- Joins shoulder and elbow of a 50 kg robot, 1150 mm apart, and carries everything beyond from one side. 300 a year.
- Datum: the shoulder axis and the forearm's mid-plane. Both gear units face the arm from that plane's side.
- Shoulder output: 225 mm from the plane, Ø244, eighteen M16 on 200 mm, 12 mm pin at radius 70. Peak 10.1 kN m.
- Elbow output: 120 mm from the plane, Ø152, twelve M12 on 116 mm, 10 mm pin at radius 38. Peak 3.5 kN m.
- About 166 kg hangs beyond the elbow, in the plane.
- Shoulder buffers meet the arm at radius 226, 162 mm from the plane, 35 mm either side of its centre line.
- Two elbow buffers, 14 mm thick, sit at radius 155, 118 mm from the plane, facing outward. Their outer faces lie 27 mm outside lines from the elbow axis, 25° either side of the line to the shoulder.
- A bundle of cables, 29 mm across, runs along the arm, protected.
- Our mill takes about a metre; router and grinder take more.

The weight beyond the elbow hangs about 0.25 m beside the beam, so it twists the arm with 166 × 9.81 × 0.25 = 407 N m as well as bending it. A closed box resists both, and its hollow takes the cables. Ductile iron is over twice as stiff as aluminium, and so near the shoulder its weight costs less torque than further out.

It is sand cast round cores, with 9 mm walls, about 200 mm wide and tapering in depth from roughly 155 to 110 mm. The floors behind both outputs are 23 mm thick. At 120 kN each and a friction of 0.15, the eighteen M16 hold 32 kN m, three times the peak.

The stop lugs are cast on: one 70 mm wide for the shoulder, two for the elbow.

At about 1450 mm the arm is too long for the mill. It is roughed on the router and drilled in a jig, and both seats are ground in one holding, which keeps them parallel. Their centres are relieved by 0.5 mm, so only rings are ground.

The model, in CadQuery:

```python
"""Lower arm."""

import math
import cadquery as cq

ARM_LENGTH = 1150
UP = (0, 0, 1)
NEAR = (0, -1, 0)
FAR = (0, 1, 0)
FRONT = (-1, 0, 0)
REAR = (1, 0, 0)
STOCK, DRAFT = 3, 1.2  # on the machined faces of castings; degrees on the faces that a pattern forms
LEAD_IN = 0.6  # chamfer at the mouth of every seat
PITCH = {3: 0.5, 6: 1}
CLEARANCE = {12: 13.5, 16: 17.5}
COUNTERBORE = {12: 20, 16: 26}
GAUGE_PIN, GAUGE_DEPTH = 5, 5  # reamed holes, one in each link, that lie in one plane at an axis's zero
DRILL_POINT = 140
PLUG = 10

# output screws: size, bolt circle, count, grip; dowel: diameter, length, radius; face ring: bore of the O-ring round an open output
REDUCER_2 = dict(body=288, output=244, output_at=80, output_screws=(16, 200, 18, 21), dowel=(12, 24, 70), face_ring=70)
REDUCER_3 = dict(body=180, output=152, output_at=68, output_screws=(12, 116, 12, 21), dowel=(10, 20, 38), face_ring=42)
SPIGOT = 4  # how deep an output sits in its link
DOWEL_SINK = 1  # a dowel sits this much over half its length in the link, which keeps its head off the floor of the output's hole

# screws: size, length, spots, grip from the seat of the head or washer to the face that is tapped
ZERO_SCREWS = (3, 6, [(-9, -2), (9, -2)], 1)
EARTH_SCREW = (6, 8, [(0, 0)], 0.7)
RING_SEAT = 145
STOP_2_RADIUS = 226
STOP_2_Y = 162
ARM_LUG_WIDTH = 70
BUFFER = (42, 44, 20)
ARM_HUB, ARM_HEAD, ARM_WALL, ARM_EDGES = 184, 112, 9, (10, 24)
ARM_SIDE = [(104, 200, 480), (96, 900, 1500)]  # half width, along, radius
ARM_NEAR = [(-200, 234), (80, 234, 200), (200, 206, 200), (1280, 122)]  # along, y, radius
ARM_FAR = [(-200, 246), (-140, 246, 120), (140, 362, 120), (370, 350, 120), (1060, 249, 120), (1280, 180)]
ARM_SKIRT, ARM_HUB_FLOOR, ARM_BOSS, ARM_HEAD_FLOOR = 203, 248, 101, 143
OVAL, OVAL_AT = (122, 66), 627
STOP_3_ANGLE, STOP_3_RADII, STOP_3_WIDTH, STOP_3_NEAR = 25, (134, 177), 54, 107  # the width takes in the buffer
BUFFER_3, BUFFER_3_SCREWS = (40, 22, 14), (6, 16, [(-10, 0), (10, 0)], 4)
ZERO_3_ANGLE, ARM_PARTING, ARM_RELIEF = 20, 220, 0.5
ARM_WINDOW = (190, 116)  # where the conduit leaves the beam
CLAMP_SCREWS = (6, 16, [(-30, 0), (30, 0)], 8)
REDUCER_3_SEAT = 52

# planes whose normals point out of the metal
HUB = cq.Plane((0, 0, 0), REAR, FAR)
HEAD = cq.Plane((0, 0, ARM_LENGTH), REAR, FAR)
LINK_2 = cq.Plane((0, RING_SEAT + REDUCER_2["output_at"], 0), REAR, NEAR)
LINK_3 = cq.Plane((0, REDUCER_3_SEAT + REDUCER_3["output_at"], ARM_LENGTH), REAR, NEAR)
EARTH_FACE = cq.Plane((70, ARM_HUB_FLOOR - 2, 120), REAR, FAR)
CLAMP_FACES = [cq.Plane((0, ARM_HUB_FLOOR + 3, 138), REAR, FAR), cq.Plane((0, 160, ARM_LENGTH - 110), REAR, FAR)]
ARM_PAD = cq.Plane((80, 187, 398), UP, NEAR)


def polar(radius, degrees):
    return radius * math.cos(math.radians(degrees)), radius * math.sin(math.radians(degrees))


def lean(height):
    """How far a drafted wall moves over a height."""
    return height * math.tan(math.radians(DRAFT))


def tangent(point, radius, side, centre=(0, 0)):
    """Where a line from a point touches a circle."""
    dx, dy = point[0] - centre[0], point[1] - centre[1]
    x, y = polar(radius, math.degrees(math.atan2(dy, dx) + side * math.acos(radius / math.hypot(dx, dy))))
    return centre[0] + x, centre[1] + y


def follow(path, points):
    """Draws on from the first point to the last; a third number rounds that corner."""
    for before, at, after in zip(points, points[1:], points[2:]):
        if len(at) > 2:
            corner, radius = cq.Vector(at[0], at[1]), at[2]
            back = (cq.Vector(before[0], before[1]) - corner).normalized()
            ahead = (cq.Vector(after[0], after[1]) - corner).normalized()
            half = back.getAngle(ahead) / 2
            reach = radius / math.tan(half)
            start = corner + back * reach
            middle = corner + (back + ahead).normalized() * (radius / math.sin(half) - radius)
            path = path.lineTo(start.x, start.y).threePointArc(middle, corner + ahead * reach)
        else:
            path = path.lineTo(*at)
    return path.lineTo(*points[-1])


def turn(points, plane):
    """Revolves a profile of (radius, height) about the plane's normal."""
    path = cq.Workplane(cq.Plane(plane.origin, plane.xDir, plane.yDir * -1)).moveTo(*points[0])
    return follow(path, points).close().revolve(360, (0, 0, 0), (0, 1, 0))


def blind_holes(plane, spots, diameter, drill, depth, drilled):
    """Drilled holes, opened out to the diameter over the depth."""
    r, core = diameter / 2, drill / 2
    tip = drilled + core / math.tan(math.radians(DRILL_POINT / 2))
    points = list(dict.fromkeys([(0, -tip), (core, -drilled), (core, -depth), (r, -depth), (r, 0.01), (0, 0.01)]))
    hole = cq.Workplane("XZ").polyline(points).close().revolve(360, (0, 0, 0), (0, 1, 0)).val()
    return cq.Workplane(plane).pushPoints(spots).eachpoint(lambda place: hole.moved(place), True)


def tapped(plane, screws):
    size, length, spots, grip = screws
    pitch = PITCH[size]
    depth = math.ceil(length - grip + 2 * pitch)
    return blind_holes(plane, spots, size, size - pitch, depth, depth + 2 * pitch)


def swung(tool, angle):
    """Turns a piece about axis 3."""
    return tool.rotate((0, 0, ARM_LENGTH), (0, 1, ARM_LENGTH), angle)


def link_seat(plane, reducer):
    """The recess, screw holes and dowel hole by which a link sits on a reducer's output."""
    pin, length, radius = reducer["dowel"]
    size, circle, count, grip = reducer["output_screws"]
    outside, output = reducer["body"] / 2 + 1, reducer["output"] / 2
    top = SPIGOT + STOCK + 1
    sink = length / 2 + DOWEL_SINK
    spots = (circle / 2, 180 / count, 360, count)
    return [
        turn([(output - 6, SPIGOT), (outside, SPIGOT), (outside, top), (output - 6, top)], plane),
        turn([(0, 0), (output, 0), (output, SPIGOT - LEAD_IN), (output + LEAD_IN, SPIGOT), (0, SPIGOT)], plane),
        blind_holes(plane, [(radius, 0)], pin, pin - 0.2, sink, sink),
        cq.Workplane(plane).polarArray(*spots).circle(CLEARANCE[size] / 2).extrude(-grip - 3),
        cq.Workplane(plane).workplane(offset=-grip).polarArray(*spots).circle(COUNTERBORE[size] / 2).extrude(-STOCK),
        # inside the ring that is ground
        cq.Workplane(plane).circle((reducer["face_ring"] - 10) / 2).extrude(-ARM_RELIEF),
    ]


def arm_beam(inset, near, far):
    """The plan, drafted from the near side and cut to the side view."""
    spread = inset - lean(ARM_PARTING - 100)
    hub, head = ARM_HUB - spread, ARM_HEAD - spread
    side = [(x - spread, z, r) for x, z, r in ARM_SIDE]
    low, high = tangent(side[0], hub, -1), tangent(side[-1], head, 1, (0, ARM_LENGTH))
    right = [low, *side, high]
    left = [(-p[0], *p[1:]) for p in reversed(right)]
    plan = follow(cq.Workplane(cq.Plane((0, 100, 0), FRONT, FAR)).moveTo(*low), right)
    plan = follow(plan.threePointArc((0, ARM_LENGTH + head), left[0]), left)
    beam = plan.threePointArc((0, -hub), low).close().extrude(300, taper=DRAFT)

    points = [(p[1], p[0], *p[2:]) for p in near + far[::-1]]
    view = follow(cq.Workplane("YZ", origin=(-200, 0, 0)).moveTo(*points[0]), points).close().extrude(400)
    return beam.intersect(view)


def round_edges(beam, way, radius):
    """Fillets the edges between a beam's flanks and its near or far face."""
    faces = beam.faces().filter(lambda f: f.normalAt().y * way > 0.5)
    return faces.edges().filter(lambda e: e.BoundingBox().zlen > 0.01).fillet(radius)


def arm_body():
    arm = arm_beam(0, ARM_NEAR, ARM_FAR)
    arm = round_edges(arm, 1, ARM_EDGES[0])
    arm = round_edges(arm, -1, ARM_EDGES[0] / 2)
    arm = arm.union(turn([(0, ARM_SKIRT), (178, ARM_SKIRT, 2), (178 + lean(240 - ARM_SKIRT), 240), (0, 240)], HUB))
    arm = arm.union(turn([(0, ARM_BOSS), (ARM_HEAD - 6, ARM_BOSS, 1), (ARM_HEAD - 6 + lean(150 - ARM_BOSS), 150), (0, 150)], HEAD))
    # stop lugs of axes 2 and 3, and the pad for a user's cable clip
    arm = arm.union(
        cq.Workplane("XZ", origin=(0, 210, STOP_2_RADIUS - 2))
        .sketch().rect(ARM_LUG_WIDTH + 1, 48).vertices().fillet(5).finalize()
        .extrude(210 - STOP_2_Y + BUFFER[1] / 2, taper=DRAFT)
    )
    for side in (1, -1):
        lug = (
            cq.Workplane("XY", origin=(-side * BUFFER_3[2] / 2, (STOP_3_NEAR + 150) / 2, ARM_LENGTH - sum(STOP_3_RADII) / 2))
            .box(STOP_3_WIDTH - BUFFER_3[2], 150 - STOP_3_NEAR, STOP_3_RADII[1] - STOP_3_RADII[0])
            .edges("|Y").fillet(1)
        )
        arm = arm.union(swung(lug, -side * STOP_3_ANGLE))
    return arm.union(cq.Workplane(ARM_PAD).workplane(offset=-10).slot2D(52, 20).extrude(10))


def arm_rooms():
    """The cores: the hollow of the beam with both hub pockets, and the recesses for the reducers"""
    near = [(130, ARM_HUB_FLOOR + 6), (190, ARM_HUB_FLOOR + 6, 10), (196, 207 + ARM_WALL, 10), (1020, 142 + ARM_WALL), (1095, 142 + ARM_WALL)]
    far = [(130, 358 - ARM_WALL), (370, 349 - ARM_WALL), (1030, 252 - ARM_WALL), (1095, 238 - ARM_WALL)]
    hollow = arm_beam(ARM_WALL, near, far)
    for plane, radius, floor in ((HUB, ARM_HUB - 19, ARM_HUB_FLOOR), (HEAD, ARM_HEAD - 15, ARM_HEAD_FLOOR)):
        hollow = hollow.union(turn([(0, floor), (radius, floor, 5), (radius + lean(400 - floor), 400), (0, 400)], plane))
    hollow = hollow.union(cq.Workplane("ZX", origin=(0, 200, ARM_LENGTH - 76)).slot2D(*ARM_WINDOW).extrude(200))
    for plane in CLAMP_FACES:
        hollow = hollow.cut(cq.Workplane(plane).workplane(offset=-14).slot2D(76, 24).extrude(14 + STOCK))
    hollow = hollow.union(cq.Workplane("ZX", origin=(0, 140, OVAL_AT)).slot2D(*OVAL).extrude(60, taper=DRAFT))
    hollow = hollow.cut(cq.Workplane(ARM_PAD).workplane(offset=-17).slot2D(52, 16).extrude(17))
    recesses = []
    for link, reducer in ((LINK_2, REDUCER_2), (LINK_3, REDUCER_3)):
        wide, pilot = reducer["body"] / 2 + 4, reducer["output"] / 2 - STOCK
        recesses.append(turn([(0, STOCK), (pilot, STOCK), (pilot, SPIGOT + STOCK), (wide - 3, SPIGOT + STOCK), (wide - 3, SPIGOT), (wide, SPIGOT),
                              (wide + 1, 50), (0, 50)], link))
    return [hollow, *recesses]


def arm_cuts():
    """The machined features."""
    cuts = [*link_seat(LINK_2, REDUCER_2), *link_seat(LINK_3, REDUCER_3)]
    for plane in CLAMP_FACES:
        cuts.append(cq.Workplane(plane).rect(80, 28).extrude(STOCK + 1).edges("|Y").fillet(6))
        cuts.append(tapped(plane, CLAMP_SCREWS))
    for side in (1, -1):
        face = cq.Plane((side * (STOP_3_WIDTH / 2 - BUFFER_3[2]), STOP_3_NEAR + BUFFER_3[1] / 2, ARM_LENGTH - sum(STOP_3_RADII) / 2),
                        UP, (side, 0, 0))
        cuts.append(swung(tapped(face, BUFFER_3_SCREWS), -side * STOP_3_ANGLE))
    zero_face = cq.Plane((0, STOP_3_NEAR, ARM_LENGTH - STOP_3_RADII[0] - 12), REAR, NEAR)
    cuts.append(swung(tapped(zero_face, ZERO_SCREWS), -ZERO_3_ANGLE))
    gauge_face = cq.Plane((0, STOP_2_Y - BUFFER[1] / 2, STOP_2_RADIUS), REAR, NEAR)
    cuts.append(blind_holes(gauge_face, [(0, 0)], GAUGE_PIN, GAUGE_PIN - 0.2, GAUGE_DEPTH, GAUGE_DEPTH))
    cuts.append(blind_holes(ARM_PAD, [(-16, 0), (16, 0)], 6, 5, 8, 10))
    cuts.append(cq.Workplane(EARTH_FACE).circle((PLUG + 6) / 2).extrude(STOCK))
    cuts.append(tapped(EARTH_FACE, EARTH_SCREW))
    return cuts


lower_arm = arm_body()
for tool in arm_rooms() + arm_cuts():
    lower_arm = lower_arm.cut(tool)

result = lower_arm
```
